Each end of a pool robot needs a curved cover below and beside its lift-out lid. The space behind it is under suction, up to 3 kPa, so leaks past its edges waste pump flow. Taking the floor under the robot's middle as origin (x across, y along travel, z up), a chassis flange lies at z 123 to 126, its edge bowing from y -167.5 at x 0 to y -143.7 at x ±182 and its underside rising 0.4 mm from x ±143 to ±182, and upright lugs with outer faces at y -146 (x ±105) and y -154 (x 0) offer screw holes at z 133. The lid's opening is 354 mm wide, with its lowest edge at z 145, and the lid is 3 mm thick. Side covers adjoin 12.3 mm behind the outer surface, and shoulder covers from z 203 up. Upright panels at x ±182 to ±185 close the suction space at the sides, their edges 0.04 mm behind a 3 mm wall. It stands in sun and chlorinated water, takes knocks when carried, and should show no fixings. Yearly need: 40,000.

This is a visible cover and also part of a suction seal. ASA stands the sun, and injection moulding gives the double curve with a 3 mm wall. The edges turn inward to a depth of 12 mm, which stiffens the open U shape and leaves 0.3 mm to the side covers.

Leakage is held by laps, which need no extra seal. A lip up to 2.6 mm high tucks under the chassis flange. The gap is under 0.1 mm in the middle, and the draft of both parts opens it to about 0.6 mm at the ends; in all some 60 mm² stays open, which lets in about 0.1 l/s at 3 kPa. A 2.4 mm ledge follows the lid's opening, 0.2 mm under the lid's inner face, so the lid can still lift straight off.

Three bosses end on the chassis lugs. Their screws enter from the inside, so none shows, and the 11 mm pilot holes stay blind. The lid's opening is cut through the shell, leaving two arms that rise beside it to just under z 203.

The model, in CadQuery:

```python
"""Fascia."""

import math
import cadquery as cq

WALL, THIN_WALL = 3, 2.4  # the thin one is the ledge's
DRAFT, LEAST_DRAFT = 1.0, 0.6
SEAM, LAP_GAP = 0.3, 0.2  # gap between neighbouring covers, and in the laps that shut the suction bay
PILOT = 2.9
BOSS = 7.6
HOOD_SIDE = 212
HOOD = [(0, 281, 0, 269), (33, 276, 27, 265), (58, 264, 46, 256.5), (89, 243, 72, 237), (132, 202, 106.5, 202),
        (147, 181, 119.5, 181), (164, 146, 133, 146), (178, 101, 144.5, 101), (187, 63, 151, 63)]
CREASE_Z, CREASE_STEP, SHOULDER_Z, LIP = 202, 1.2, 203, 12
DOME_RISE, DOME_FALL = 66, 49  # rise over the crease in the middle, and its loss at the lid's side
DOME_SHAPE = [1, 0.98, 0.895, 0.69, 0.36, 0]  # share of the rise, from the ridge to the crease
FASCIA = [(0, 98), (90, 99.5), (150, 103.5), (176, 109), (192, 120), (203.5, 135), (211, 155), (213.6, 181), (214, 208)]
RIM_X = 177
LID_LOW, LID_CORNER, LID_CORNER_Z = 145, 34, 149
FASCIA_SCREWS, FASCIA_SCREW_Z = [(105, 146), (0, 154), (-105, 146)], 133  # x, and y of the boss's end
FLANGE_Z = 123


def tan(degrees):
    return math.tan(math.radians(degrees))


def polar(r, degrees, centre=(0, 0)):
    return centre[0] + r * math.cos(math.radians(degrees)), centre[1] + r * math.sin(math.radians(degrees))


def at_x(x):
    """Sketch plane with coordinates (y, z); it looks along +x."""
    return cq.Workplane("YZ", origin=(x, 0, 0))


def at_y(y):
    """Sketch plane with coordinates (x, z); it looks along -y."""
    return cq.Workplane("XZ", origin=(0, y, 0))


def shifted(points, by):
    """The points moved to the left of their run by a distance."""
    ways = [(cq.Vector(*b) - cq.Vector(*a)).normalized() for a, b in zip(points, points[1:])]
    out = []
    for p, before, after in zip(points, ways[:1] + ways, ways + ways[-1:]):
        way = (before + after).normalized()
        reach = by / way.dot(before)
        out.append((p[0] - way.y * reach, p[1] + way.x * reach))
    return out


def both_sides(half):
    """A curve that starts on the axis, with its mirror image before it."""
    return [(-u, v) for u, v in half[:0:-1]] + list(half)


def peg(start, way, length, d, draft):
    """A pin, boss or hole of diameter d at its start, narrowing by the draft."""
    return cq.Workplane(obj=cq.Solid.makeCone(d / 2, d / 2 - length * tan(draft), length, cq.Vector(*start), cq.Vector(*way)))


def pilot(start, way, depth):
    """The cored hole in which a 3.5 screw forms its thread."""
    return peg(start, way, depth, PILOT, LEAST_DRAFT)


def skin(sections, ruled=False):
    return cq.Workplane(obj=cq.Solid.makeLoft([s.val() for s in sections], ruled))


def arch(x):
    """Half of the hood's arch at x, from the ridge down."""
    share = (x / HOOD_SIDE) ** 2
    return [(y0 + (y1 - y0) * share, z0 + (z1 - z0) * share) for y0, z0, y1, z1 in HOOD]


def hood(depth=0):
    """All that lies more than depth under the hood."""
    def section(x):
        curve = shifted(both_sides(arch(x)), -depth)
        return at_x(x).spline(curve).lineTo(curve[-1][0], 0).lineTo(curve[0][0], 0).close()
    return skin([section(x) for x in (-225, -112.5, 0, 112.5, 225)])


def dome_section(x, depth):
    band = arch(x)[4:8]
    rise = DOME_RISE - DOME_FALL * (x / RIM_X) ** 2
    top = [(band[0][0] * k / 5, CREASE_Z + rise * DOME_SHAPE[k]) for k in range(5)]
    run = shifted(both_sides(top + band), -depth)
    front = [(y - CREASE_STEP, z) for y, z in run[:3]] + [run[3]]
    rear = [run[-4]] + [(y + CREASE_STEP, z) for y, z in run[-3:]]
    return at_x(x).spline(front).spline(run[3:-3], parameters=list(range(11))).spline(rear).close()


def dome(depth):
    """All that lies more than depth under the dome and, below the crease, under the lids' fronts, which stand a step proud."""
    return skin([dome_section(x, depth) for x in (-190, -95, 0, 95, 190)])


def fascia_outline(depth=0):
    def section(y, draft):
        return at_y(y).spline(shifted(both_sides(FASCIA), depth + draft)).close()
    return skin([section(-195, 95 * tan(DRAFT)), section(-80, -20 * tan(DRAFT))], True)


def lid_outline(y, depth=0, top=290):
    """The U between the fascia's arms, drawn in by depth."""
    r = LID_CORNER - depth
    corner = (RIM_X - LID_CORNER, LID_CORNER_Z + LID_CORNER)
    slope = math.degrees(math.atan(2 * (LID_CORNER_Z - LID_LOW) / corner[0]))
    foot, middle, rise = (polar(r, a, corner) for a in (slope - 90, -45, -DRAFT))
    head = (rise[0] + (top - corner[1]) * tan(0.6), top)

    def flip(p):
        return -p[0], p[1]

    return (
        at_y(y)
        .moveTo(*flip(foot))
        .threePointArc((0, LID_LOW + depth), foot)
        .threePointArc(middle, rise)
        .lineTo(*head)
        .lineTo(*flip(head))
        .lineTo(*flip(rise))
        .threePointArc(flip(middle), flip(foot))
        .close()
    )


def lid_prism(y0, y1, depth0, depth1):
    return skin([lid_outline(y0, depth0), lid_outline(y1, depth1)], True)


def fascia_body(depth=0):
    return hood(depth).intersect(fascia_outline(depth))


fascia = fascia_body().cut(fascia_body(WALL)).cut(hood(LIP)).cut(lid_outline(-70).extrude(130))

ledge = (
    lid_prism(-180, -100, -2.6, -1.7)
    .cut(lid_prism(-181, -99, 2.6, 3.5))  # the lid's edge laps it
    .intersect(dome(WALL + LAP_GAP).cut(dome(WALL + LAP_GAP + THIN_WALL)))
    .intersect(cq.Workplane(origin=(0, -180, 130)).box(380, 80, CREASE_Z - 5 - 130, centered=(True, False, False)))
)
fascia = fascia.union(ledge)

under_hood = hood(1)
lip = (
    cq.Workplane("ZX", origin=(0, -170, FLANGE_Z - 1.35))
    .rect(2.6, 2 * RIM_X)
    .extrude(40, taper=0.55)  # it laps the chassis' flange
    .intersect(under_hood.cut(hood(WALL + 4.5)))
)
fascia = fascia.union(lip)

top_z = SHOULDER_Z - SEAM
fascia = fascia.cut(cq.Workplane(origin=(0, -200, top_z)).box(460, 140, 220 - top_z, centered=(True, False, False)))

for x, y in FASCIA_SCREWS:
    boss = peg((x, -y - 20, FASCIA_SCREW_Z), (0, 1, 0), 20, BOSS + 0.4, LEAST_DRAFT).intersect(under_hood)
    fascia = fascia.union(boss).cut(pilot((x, -y, FASCIA_SCREW_Z), (0, -1, 0), 11))

result = fascia
```
